Wheel that passes a servo motor's drive to a hollow shaft in a robot's elbow. Distances run back along the shaft from the face of its ball bearing's inner ring.
- Pinion: module 2, 38 teeth, 20 degrees, on a centre distance of 96 mm; its teeth lie from 13 to 31 mm.
- Shaft: a ground 35.02 mm seat from 0 to 7 mm; an involute spline, module 0.8 with 41 teeth, from 17 to 35 mm; a circlip whose face is at 30 mm.
- A lip seal for a 45 mm journal sits from 3 to 10 mm, in another wheel that ends at 10 mm. A third wheel starts at 37 mm.
- Torque at the wheel 18 N m, peak 37 N m; 2,330 rpm; grease.
- One per robot, 2,000 a year.

The centre distance settles the teeth: 2 x 96 / 2 - 38 = 58, so the tip diameter is 120 mm. The rim is 16 mm wide, from 14 to 30 mm, and the pinion overlaps it by 1 mm at each side. At peak torque the tooth force is 37 / 0.058 = 640 N, or about 45 MPa at the root, which is light for case-hardened 16MnCr5.

A 45 mm hub runs forward from the rim to the bearing and serves as the seal's journal. Its front edge enters the seal first, against the lip. A plain 0.5 mm chamfer, to 44 mm, would start 2.5 mm too wide and could cut or fold the lip, so the edge has a smooth lead-in at 30 degrees, from 45 down to 41.5 mm over the first 3 mm. It ends where the seal begins, and the face left inside it still bears on the bearing's inner ring. The wheel fills the whole 30 mm between bearing and circlip, so nothing else has to hold it along the shaft.

The spline takes the torque; the 35 mm bore in the hub centres the wheel, pressed on the ground seat. That bore is just larger than the spline's root, so one broach can pass right through. The blank is turned, broached, hobbed and hardened, then bore and journal are ground, and the lead-in is polished where it meets the journal.

The model, in CadQuery:

```python
"""J5 centre gear. z runs forward along the shaft, and the face of the bearing's inner ring is at z = 222."""

import math
import cadquery as cq

EDGE = 0.5  # lead-in on turned edges
PRESSURE_ANGLE, BACKLASH = 20, 0.08
SPLINE_ROOM = 0.04


def sin(angle):
    return math.sin(math.radians(angle))


def cos(angle):
    return math.cos(math.radians(angle))


def spaced(count, first=0):
    return tuple(first + 360 * k / count for k in range(count))


def tip_d(module, teeth):
    return round(module * (teeth + 2), 1)


def hub_d(module, teeth):
    """The bore that is broached."""
    return round(module * (teeth - 1.5), 1)


J5_SPLINE = (0.8, 41)  # module, teeth; involute
SEAL_D = 45
WRIST_MODULE = 2
WHEEL_W = 16
WHEEL_TEETH = 58
WHEEL_Z = 192
J5_BEARING_Z = 222
SEAL_LEAD_IN = (41.5, 3)  # at 30 degrees, into the seal's lip: the hub's diameter at its front end, and the length; polished
BORE_D = 35  # in front of the splines


def half_tooth(module, teeth, r, backlash):
    """Half the angle that an involute tooth takes at radius r, in degrees."""
    pitch = module * teeth / 2

    def involute(radius):
        a = math.acos(min(pitch * cos(PRESSURE_ANGLE) / radius, 1))
        return math.tan(a) - a

    return math.degrees((math.pi / 2 - backlash / module) / teeth + involute(pitch) - involute(r))


def spline_outline(module, teeth):
    """The broach's section; a gap of the hub lies on +x."""
    pitch = module * teeth / 2
    radii = (hub_d(module, teeth) / 2 - 0.1, pitch, pitch + 1.15 * module)
    flank = [(r, half_tooth(module, teeth, r, -SPLINE_ROOM)) for r in radii]
    return [
        (round(r * cos(a + side * half), 3), round(r * sin(a + side * half), 3))
        for a in spaced(teeth)
        for side in (-1, 1)
        for r, half in flank[::-side]
    ]


def hob(m, teeth, z0, z1):
    """Cuts the gaps of a spur gear or spline; a tooth stands on +x."""
    pitch = m * teeth / 2
    root, start = pitch - 1.25 * m, max(pitch * cos(PRESSURE_ANGLE), pitch - 0.9 * m)

    def gap(r):
        return 180 / teeth - half_tooth(m, teeth, r, BACKLASH)

    flank = [(r * cos(gap(r)), r * sin(gap(r))) for r in (start, pitch, pitch + 1.05 * m)]
    floor = [(root + 0.11 * m, flank[0][1] - 0.11 * m), (root, max(flank[0][1] - 0.42 * m, 0.05 * m))]
    side = [*floor[::-1], *flank]
    section = [(x, -y) for x, y in side[::-1]] + side

    tool = cq.Workplane("XY", origin=(0, 0, z0)).circle(pitch + 2 * m)
    for k, a in enumerate(spaced(teeth, 180 / teeth)):
        points = [(x * cos(a) - y * sin(a), x * sin(a) + y * cos(a)) for x, y in section]
        tool = tool.lineTo(*points[0]) if k else tool.moveTo(*points[0])
        tool = tool.threePointArc(points[1], points[2])
        for point in points[3:-2]:
            tool = tool.lineTo(*point)
        tool = tool.threePointArc(points[-2], points[-1])
    return tool.close().extrude(z1 - z0)


wheel_top = WHEEL_Z + WHEEL_W
tip_r, seal_r = tip_d(WRIST_MODULE, WHEEL_TEETH) / 2, SEAL_D / 2
hub_r, bore_r = hub_d(*J5_SPLINE) / 2, BORE_D / 2

# The half section (r, z), its outer corners broken: the outside upward, and the inside downward
half_section = [
    (tip_r - EDGE, WHEEL_Z),
    (tip_r, WHEEL_Z + EDGE),
    (tip_r, wheel_top - EDGE),
    (tip_r - EDGE, wheel_top),
    (seal_r, wheel_top),
    (seal_r, J5_BEARING_Z - SEAL_LEAD_IN[1]),
    (SEAL_LEAD_IN[0] / 2, J5_BEARING_Z),
    (bore_r + EDGE, J5_BEARING_Z),
    (bore_r, J5_BEARING_Z - EDGE),
    (bore_r, wheel_top),
    (hub_r + EDGE, wheel_top),
    (hub_r, wheel_top - EDGE),
    (hub_r, WHEEL_Z + EDGE),
    (hub_r + EDGE, WHEEL_Z),
]

broach = (
    cq.Workplane("XY", origin=(0, 0, WHEEL_Z - 1))
    .polyline(spline_outline(*J5_SPLINE))
    .close()
    .extrude(J5_BEARING_Z - WHEEL_Z + 2)
)

result = (
    cq.Workplane("XZ")
    .polyline(half_section)
    .close()
    .revolve(360, (0, 0, 0), (0, 1, 0))
    .cut(hob(WRIST_MODULE, WHEEL_TEETH, WHEEL_Z, wheel_top))
    .cut(broach)
)
```
